A laboratory disperser grips its paint can between two opposed jaws, each on a level rod that slides through an upright post. Design the rod. Distances run outward from the can's axis.

- The post is 25.4 mm in diameter, centred at 162 mm, with a 13 mm cross bore.
- The jaw, 3 mm plate with a 6.6 mm hole, sits on the rod's inner end. That end moves from 69 mm, for the smallest can, to 149 mm.
- A bought knob, 33 mm long with an M8 thread 17 mm deep, goes on the outer end. One hand pushes it with up to 60 N.
- An M6 lever stud presses down on the rod at the post's centre: 2,500 N on a flat tip 4.8 mm across. Locking must also level the jaw.
- Mixing pushes sideways with 15 N, acting at 65 mm.
- With the jaw fully out, the knob must end within 375 mm.
- Paint and solvent splash the rod.
- We need 800 a year.

The rod must slide by hand, lock anywhere in its travel and level the jaw. It is turned from free-cutting steel, which suits two threads and light loads, then milled and zinc plated against splashes.

At 12.7 mm it has 0.3 mm of play in the bore. The stud bends it most: if the rod touched only the bore's two mouths, 2,500 N × 25.4 mm / 4 / 190 mm³ = 84 MPa.

A flat 0.7 mm deep runs along the whole body, so the stud levels the jaw at any setting. It is 5.8 mm wide and takes the full 4.8 mm tip; at 0.4 mm deep it would be only 4.4 mm wide. Marks from the stud lie below the round surface, so they don't catch in the bore.

The smallest can needs 175 − 69 = 106 mm of body. I make it 155 mm, which leaves about 50 mm for fingers between post and knob. Fully out, the knob ends at 149 + 155 + 33 = 337 mm.

The inner end has an M6 thread, the outer an M8 stud. Neither is wider than the body, so the bare rod passes through the post. A 6.2 mm relief lets the knob seat on the shoulder.

The part in FreeCAD (millimetres):

```python
"""Clamp rod, drawn on end: z = 0 is its inner end, +z runs outward from the can, and +x is up in use."""

import FreeCAD as App
import Part
from FreeCAD import Vector

PITCH = {4: 0.7, 5: 0.8, 6: 1, 8: 1.25, 10: 1.5, 16: 1.5}
CORE = {4: 3.3, 5: 4.2, 6: 5, 8: 6.8, 10: 8.5}
BAR_D, BAR_L, BAR_STUD_L, BAR_TAP, M8_RELIEF = 12.7, 155, 14, 12, (6.2, 2)
BAR_FLAT = BAR_D / 2 - 0.7  # the lever's stud bears on it and levels the jaw


def drilled(d, depth):
    """The room of a blind drilled hole above z = 0."""
    tip = Part.makeCone(d / 2, 0, 0.3 * d, Vector(0, 0, depth))
    return Part.makeCylinder(d / 2, depth).fuse(tip)


def tapped(m, depth):
    """The room of a blind tapped hole above z = 0."""
    return Part.makeCylinder(m / 2, depth).fuse(drilled(CORE[m], depth + 3 * PITCH[m]))


r, neck, relief, end = BAR_D / 2, M8_RELIEF[0] / 2, BAR_L + M8_RELIEF[1], BAR_L + BAR_STUD_L
rod = Part.makeCone(r - 0.4, r, 0.4).multiFuse([
    Part.makeCylinder(r, BAR_L - 0.4, Vector(0, 0, 0.4)),
    Part.makeCylinder(neck, relief - BAR_L, Vector(0, 0, BAR_L)),
    Part.makeCylinder(4, end - 0.8 - relief, Vector(0, 0, relief)),
    Part.makeCone(4, 3.2, 0.8, Vector(0, 0, end - 0.8)),
]).removeSplitter()
rod = rod.cut(tapped(6, BAR_TAP))
rod = rod.cut(Part.makeBox(BAR_D, BAR_D, BAR_L, Vector(BAR_FLAT, -BAR_D / 2, 0)))

result = rod.removeSplitter()
Part.show(result)
```
